Design the shaft that slowly turns, or holds still, the carrier of a differential. Datum is the gearbox's front face; depths run inward.

- Worm wheel: bronze, 40 teeth, normal module 3, for a single-start right-hand worm; axes 84.1 mm apart, middle at 275 mm depth, 24 mm wide. It pushes back with 50 N m and must not drive the shaft.
- Taper bearings 30206 (30 × 62 × 17.25) lie at 4 to 21.25 and 385 to 402.25 mm. The shaft goes in from the front through the 62 mm bore; behind the rear bearing there is room, 52 mm in diameter, to 411 mm.
- Outside, on 30 mm diameter: a spacer from 4 mm inside to 28 mm out, then a collar and a change gear, 22 mm each, on one 8 × 7 × 40 key, a 4 mm washer and a thin M20 × 1.5 nut. A door closes at 91 mm. An M6 lock screw in the front bearing's cap clamps the spacer when the carrier is to stand still.

The mesh lies in an oil bath, whose level stands 54 mm above the shaft's axis. Forty a year.

Self-locking comes first. A single start of module 3 on a 48 mm pitch diameter has a lead angle of 3.6°. Oiled bronze on steel has a friction of about 0.1 at rest, or 5.7°, so the wheel can't drive a resting worm. Shaking can still let it creep, with at most 50 / 40 = 1.25 N m; the lock screw holds that when the carrier stands still, and the change gears when it turns. The wheel's 50 N m at 60 mm radius puts about 830 N along the shaft, which is light for the two taper bearings.

I cut the worm in one piece with the shaft. Its 54 mm tip passes the 62 mm bore, and its 50 mm length covers the mesh. Between the bearings the shaft is 38 mm, so each inner ring has a shoulder. Seats are 30.015 mm for a tight ring; the gear end is 30 mm, with the key seat and then M20 × 1.5 to 88 mm.

The 493 mm shaft is turned between centres from 16MnCr5. Thread and key seat are milled, then it is case hardened, with the M20 thread masked so that it stays tough, and the seats and the worm's flanks are ground.

The model, in CadQuery:

```python
"""Lead worm."""

import math
import cadquery as cq

TIGHT = 0.015  # a seat's size over the bore of its rolling bearing
UNDERCUT = (2, 0.3)  # width and depth of the relief at a shaft's shoulder
PRESSURE_ANGLE = 20
BOX_FRONT = -275
GEAR_WALL_Y = 110
JOURNAL = 30
CHANGE_WIDTH = 22
CAP_SPIGOT = 4
GEAR_PLANE = 28
SHAFT_END = 88
GEAR_NUT = GEAR_PLANE + 2 * CHANGE_WIDTH
END_THREAD = 20
FINE = 1.5

MODULE, WORM_D = 3, 48  # normal module and pitch diameter of the worm
WORM_LENGTH = 50
BEARING_WIDTH = 17.25  # 30206
KEY_WIDTH, KEY_HEIGHT, KEY_DEPTH = 8, 7, 4


def necked(start, steps):
    """A shaft through steps (diameter, z of its end, and a pitch if it is threaded), with chamfered edges and undercut shoulders."""
    profile, z, sizes = [], start, [0, *(step[0] for step in steps), 0]
    for before, (d, end, *pitch), after in zip(sizes, steps, sizes[2:]):
        wide, deep = (2 * pitch[0], 0.8 * pitch[0]) if pitch else UNDERCUT
        for edge, way, other in ((z, 1, before), (end, -1, after)):
            lead = deep if pitch else 0.4 if other else 1
            corner = [(d / 2, edge)]
            if other >= d + (0 if pitch else 1):
                corner = [(d / 2 - deep, edge), (d / 2 - deep, edge + way * wide), (d / 2, edge + way * wide)]
            elif other < d - 1:
                corner = [(d / 2 - lead, edge), (d / 2, edge + way * lead)]
            profile += corner[::way]
        z = end
    return (
        cq.Workplane("XZ")
        .polyline([(0, start), *profile, (0, z)])
        .close()
        .revolve(360, (0, 0, 0), (0, 1, 0))
    )


def worm_thread(module, worm_d, length):
    """The threaded length of a worm, about z = 0."""
    r, height, depth = worm_d / 2, module + 0.3, 1.25 * module
    lead = math.pi * module / math.cos(math.asin(module / worm_d))
    slope = math.tan(math.radians(PRESSURE_ANGLE))
    inner, outer = lead / 4 - depth * slope, lead / 4 + height * slope

    # a groove's middle crosses +x at z = 0
    one_turn = (
        cq.Workplane("XZ")
        .polyline([(r - depth, -inner), (r + height, -outer), (r + height, outer), (r - depth, inner)])
        .close()
        .sweep(cq.Wire.makeHelix(lead, lead, r), isFrenet=True, clean=False)
    )
    worm = (
        cq.Workplane("XY")
        .circle(r + module)
        .extrude(length / 2, both=True)
        .rotate((0, 0, 0), (0, 0, 1), 45)
    )
    turns = length / 2 / lead
    for k in range(math.floor(-turns - 0.5), math.ceil(turns + 0.5)):
        worm = worm.cut(one_turn.translate((0, 0, k * lead)), clean=False)
    return worm


SEAT = JOURNAL + TIGHT
CHANGE_KEY = GEAR_PLANE + CHANGE_WIDTH - 2
GEAR_END = [(SEAT, -CAP_SPIGOT), (JOURNAL, GEAR_NUT - 2), (END_THREAD, SHAFT_END, FINE)]

# Its z runs out of the gear box's front face.
rear, front = BOX_FRONT - GEAR_WALL_Y, -CAP_SPIGOT - BEARING_WIDTH
shaft = necked(rear - 20, [(SEAT, rear), (38, front), *GEAR_END])
shaft = shaft.union(worm_thread(MODULE, WORM_D, WORM_LENGTH).translate((0, 0, BOX_FRONT)))

# A round-ended key seat on the +x side of the shaft
key = (
    cq.Workplane("YZ", origin=(JOURNAL / 2 - KEY_DEPTH, 0, CHANGE_KEY))
    .slot2D(40, KEY_WIDTH, 90)
    .extrude(KEY_HEIGHT)
)

result = shaft.cut(key)
```
